Spindle of a vacuum pump, 69,000 rpm. Heights in mm from the shoulder under the upper bearing, up positive.

- Upper bearing: 10 bore, 0 to 5.
- Steel hub, pressed on: 9.5 bore, 5 to 14. It clamps the bearing.
- Rotor, 0.35 kg, on the hub: 7.5 bore, 14 to 35. Above it washers and an M6 nut, up to 42.5, pulling up to 2.4 kN.
- Ring magnet, bonded on: 12 bore, 15 outside, -37 to -17. Its flux has to pass through the shaft.
- Lower bearing: 6 bore, -68 to -62, clamped from below by an M6 nut reaching to -78.5.
- Room: upper bearing's holder 19 bore from -2; housing eye 20, -5.25 to -2.75; cover floor at -85.
- The shaft must be held still from below while the nuts are turned.
- Its bending resonance must lie above running speed.
- One per pump, 600 a year.

420 stainless is magnetic, so it closes the magnet's flux, and it hardens. I stop at 34 HRC to keep the threads tough. The shaft is turned, hardened, then ground between centres, with the journals held to ±0.002 mm.

Stiffness sets the upper end: a 10 mm journal, then 12.5 and 15 mm steps down to the magnet. The resonance is still to be measured. The 15 mm step is also the magnet's stop. Under the magnet the shaft is 11.95 mm, which leaves room for the bond.

The 10 mm journal ends 0.3 mm below the bearing's top, so the hub presses on the ring and not on the shaft. The hub's seat is 9.51 mm, 0.010 mm tight, with a small lead-in.

Thread reliefs are 4.6 mm across. The rotor nut's 2.4 kN gives 2,400 / 16.6 = 145 MPa there. The tail has two flats, 4.5 mm apart and 4 mm long, for a spanner.

The model, in CadQuery:

```python
"""Shaft, upright. z = 0 is its lower end, 83 mm below the shoulder under the upper bearing.

The constants give heights in the pump, where that shoulder is at 90.
"""

import cadquery as cq

EDGE = 0.5  # the hub's seat ends this far below the top of the hub's bore, and the lower relief starts this far below its bearing
SLIP = 0.05
LOWER_BORE = 6
LOWER_W = 6
LOWER_Z = 22
UPPER_BORE = 10
UPPER_W = 5
UPPER_Z = 90
SHAFT_Z, SHAFT_TOP, SHAFT_D, THREAD_D, THREAD_L, SEAT_D, STUD_D = 7, 134.5, 12.5, 6, 10, 9.5, 7
RELIEF, RELIEF_D, LEAD_IN, LOWER_SHOULDER, TAIL_FLATS, TAIL_L = 1.5, 4.6, 0.2, 10, 4.5, 4
CUP_Z = 104
SEAT_FIT = 0.01
CORE_Z = 53
CORE_L = 20
MAGNET_D = 15
MAGNET_BORE = 12
HUB_Z = UPPER_Z + UPPER_W


def above(datum, *corners):
    """Corners (diameter, height in the pump, chamfer if any), measured from a piece's own end face."""
    return [(d, z - datum, *size) for d, z, *size in corners]


SHAFT_STEPS = above(SHAFT_Z, (LOWER_BORE, LOWER_Z + LOWER_W), (LOWER_SHOULDER, LOWER_Z + LOWER_W + 2),
                    (MAGNET_BORE - SLIP, CORE_Z + CORE_L), (MAGNET_D, UPPER_Z - 4), (SHAFT_D, UPPER_Z), (UPPER_BORE, HUB_Z - 0.3, LEAD_IN),
                    (SEAT_D + SEAT_FIT, CUP_Z - EDGE, LEAD_IN), (STUD_D, SHAFT_TOP - THREAD_L - RELIEF), (THREAD_D, SHAFT_TOP, 0.7))
SHAFT_RELIEFS = above(SHAFT_Z, (RELIEF_D, LOWER_Z - EDGE), (RELIEF_D, SHAFT_TOP - THREAD_L - RELIEF))

# Each end also gets a 2 mm centre hole for grinding
shaft = cq.Workplane("XY")
start = 0
for d, z, *size in SHAFT_STEPS:
    step = cq.Workplane("XY", origin=(0, 0, start)).circle(d / 2).extrude(z - start)
    if size:
        step = step.faces(">Z").edges().chamfer(size[0])
    shaft = shaft.union(step)
    start = z
shaft = shaft.faces("<Z").edges().chamfer(0.7)

for d, z in SHAFT_RELIEFS:
    shaft = shaft.cut(cq.Workplane("XY", origin=(0, 0, z)).circle(MAGNET_D / 2).circle(d / 2).extrude(RELIEF))

# a spanner holds the tail while the nuts are turned
flats = cq.Workplane("XY").rarray(1, TAIL_FLATS + THREAD_D, 1, 2).rect(THREAD_D, THREAD_D).extrude(TAIL_L)

result = shaft.cut(flats)
```
